This piece closes the foot of a cabinet's right side wall, between front and rear post, under a removable side panel. Datum: the front post's edge, the wall's outer face and the steel deck.

- The posts' edges are 778 mm apart. Each turns 15.5 mm inward, then runs 24 mm into the opening as a 2 mm lip.
- The panel's opening starts 103 mm above the deck and is 1,980 mm high. The panel is flush with the wall, its skin is 1.5 mm thick and its edges fold 14 mm inward. Two M3 screws hold its foot, at 123 and 671 mm, 115 mm up.
- Neighbouring cabinets bolt on with M8 at 116.5 and 755 mm, 38.5 and 88.5 mm up. The nuts are weld nuts, 13 mm across flats, and nothing may stand out of the wall.

With the loaded cabinet on a 10° slope, this wall passes 1.6 kN lengthwise. We build 1,000 a year.

One folded sheet does all three jobs: wall, panel seat and joint to the deck. It is DC01, 2 mm, laser cut, folded and powder coated with the frame.

From the deck a 22 mm flange turns up into the 103 mm wall. At the top the sheet steps in by 15.5 mm and rises 24 mm as a lip behind the panel. Two 4.2 mm holes in the lip take standoffs for the panel's screws. End flanges, 11.5 mm deep, are welded to the posts over 95 mm. With the opening above, the wall is a frame, and 1.6 kN bends each of its four corners with 1.6 kN × 1,980 mm / 4 = 0.79 kNm. Post and member also stand welded on the deck, so the edge pulls about its foot: 0.79 kNm / (2 mm × (99 mm)² / 3) = 121 N/mm², where DC01 can be counted on for 140. That holds, but with little to spare: the seam must be welded over its full 95 mm in the wall's face and ground flush, since a weld on the flanges' inner edges would let them bend open. For 25 mm at each end the inner folds are cut back, since the posts' lips lie there.

Four 15.5 mm holes let the weld nuts' hexagons, 15 mm over corners, sit flush in the wall. The upper two come within 7 mm of the top fold, so all four are drilled after bending.

The part in CadQuery (millimetres):

```python
"""Right lower member.

x = 0 lies midway between the posts, y = 0 on the wall's outer face, with y leading inward,
and z = 0 at the foot of the panel's opening, 103 above the deck.
"""

import cadquery as cq

WIDTH = 800
SIDE, SIDES = WIDTH / 2, (-1, 1)
SKIN = 2
SEAT = 15.5
SEAT_W = 24
MEMBER_END = 11.5
OPENING_X, MEMBER_H = (193, 971), 103
BAYING_X, BAYING_OFF, BAYING_HOLE = (309.5, 948), (14.5, 64.5), 15.5
PANEL_X = sum(OPENING_X) / 2
OPENING_L = OPENING_X[1] - OPENING_X[0]
PANEL_INSET = 12
PANEL_LOWER = (-266, 282)
STANDOFF_D = 4.2
HEADER_L = 756


def folded(t, *corners, inside=1):
    """Section of a sheet with square bends: the corners of one face, with the metal on their left."""
    points = [cq.Vector(*c) for c in corners]
    runs = [(b - a).normalized() for a, b in zip(points, points[1:])]
    left = [cq.Vector(-run.y, run.x) * t for run in runs]
    far = [p + a + b for p, a, b in zip(points, [cq.Vector(), *left], [*left, cq.Vector()])]
    section = cq.Sketch().polygon([*points, *reversed(far), points[0]])
    for a, b, *pair in zip(runs, runs[1:], points[1:], far[1:]):
        outer, inner = pair if a.cross(b).z > 0 else reversed(pair)
        for corner, radius in ((inner, inside * t), (outer, (inside + 1) * t)):
            nearest = cq.selectors.NearestToPointSelector(corner.toTuple())
            section = section.reset().vertices(nearest).fillet(radius)
    return section.reset()


BAYING_SPOTS = [(x - PANEL_X, -off) for x in BAYING_X for off in BAYING_OFF]
standoffs = PANEL_LOWER

x = OPENING_L / 2
member = (
    cq.Workplane("YZ")
    .placeSketch(
        folded(SKIN, (SEAT, SEAT_W), (SEAT, 0), (0, 0), (0, -MEMBER_H), (SIDE - HEADER_L / 2, -MEMBER_H))
    )
    .extrude(x - 2 * SKIN, both=True)
)

# end flanges, welded to the posts
flanges = (
    cq.Workplane("XY", origin=(0, 0, -2 * SKIN))
    .placeSketch(folded(SKIN, (-x, MEMBER_END), (-x, 0), (x, 0), (x, MEMBER_END)))
    .extrude(4 * SKIN - MEMBER_H)
)

# clears the posts
windows = (
    cq.Workplane("XY")
    .pushPoints([(s * x, 2 * SEAT) for s in SIDES])
    .box(2 * SEAT_W + 2, 38, 2 * MEMBER_H)
)

baying_holes = cq.Workplane("XZ").pushPoints(BAYING_SPOTS).circle(BAYING_HOLE / 2).extrude(-SKIN)
standoff_holes = (
    cq.Workplane("XZ", origin=(0, SEAT, 0))
    .pushPoints([(along, PANEL_INSET) for along in standoffs])
    .circle(STANDOFF_D / 2)
    .extrude(-SKIN)
)

result = member.union(flanges).cut(windows).cut(baying_holes).cut(standoff_holes)
```
